If the pressure tube in a ship's refrigeration gauge bursts, gas must leave through the top of the case before the front glass breaks. Until then the opening has to stay shut.

- The opening is a 16 mm round hole in a 1.5 mm steel wall, curved to 96 mm outside diameter.
- Its centre lies 14 mm in front of the case's back plane. The wall is straight from 3.5 mm on, and the bezel's skirt begins at 24 mm.
- Behind the wall, 8 mm is free.
- It should release at about 0.5 bar inside.
- It goes in by hand from outside, without tools, and must stay put under compressor vibration.
- It keeps out spray (IPX4) and sees salt air, traces of mineral oil and -40 to 60 °C.
- Quantity: 10,000 a year.

The plug must seal for years and still let go at a low pressure, so it is held only by its own rubber. A low-temperature nitrile stands the oil and the cold, and moulding forms the snap bead in one shot.

The body is 16.45 mm across in the 16 mm hole. Its wall of about 1.7 mm has the open cup behind it, so the hole does not squeeze it thinner but makes it 0.45 / 16.45 = 2.7% smaller round. In a rubber of about 3 MPa it then presses on the hole with 3 x 0.027 x 1.7 / 8 = 0.017 MPa, or 0.17 bar. That is light, but it keeps out spray. A 17 mm bead behind the wall laps the hole by only 0.5 mm a side. It snaps in under a thumb and can be pushed out again.

The plug is a cup, open to the inside, so that its wall can flex inward as the bead passes. At 0.5 bar the gas pushes with 0.05 x π x 8² = 10 N. Whether the bead lets go there must be tested.

The outer flange is 18.4 mm across and 1.2 mm thick. It stops the plug from falling inside, ends 0.8 mm short of the bezel's skirt, and follows the curve of the wall.

The model, in OpenSCAD:

```openscad
// Vent plug. The origin is level with the hole's centre, 14 mm in front of the case's back plane.

$fn = 96;

CASE_D = 96;
CASE_T = 1.5;
VENT_HOLE = 16;
VENT_CUP_D = 13;
VENT_BEAD_D = 17;
VENT_LIP = 1.2;
SEAL_SQUEEZE = 0.45;

eps = 0.01;

// A disc that is curved like the case wall at -y, from inner to outer over its outside; the origin is on the case's axis.
module wall_disc(d, inner, outer) {
    intersection() {
        rotate([90, 0, 0])
            cylinder(d = d, h = CASE_D);
        linear_extrude(2 * d, center = true)
            difference() {
                circle(CASE_D / 2 + outer, $fn = 360);
                circle(CASE_D / 2 + inner, $fn = 360);
            }
    }
}

difference() {
    union() {
        wall_disc(VENT_HOLE + 2 * VENT_LIP, 0, VENT_LIP);
        // The seal runs into the lip and the bead by eps.
        wall_disc(VENT_HOLE + SEAL_SQUEEZE, -CASE_T - eps, eps);
        wall_disc(VENT_BEAD_D, -CASE_T - VENT_LIP, -CASE_T);
    }
    // The cup, open to the inside of the case.
    wall_disc(VENT_CUP_D, -CASE_T - VENT_LIP - 1, 0);
}
```
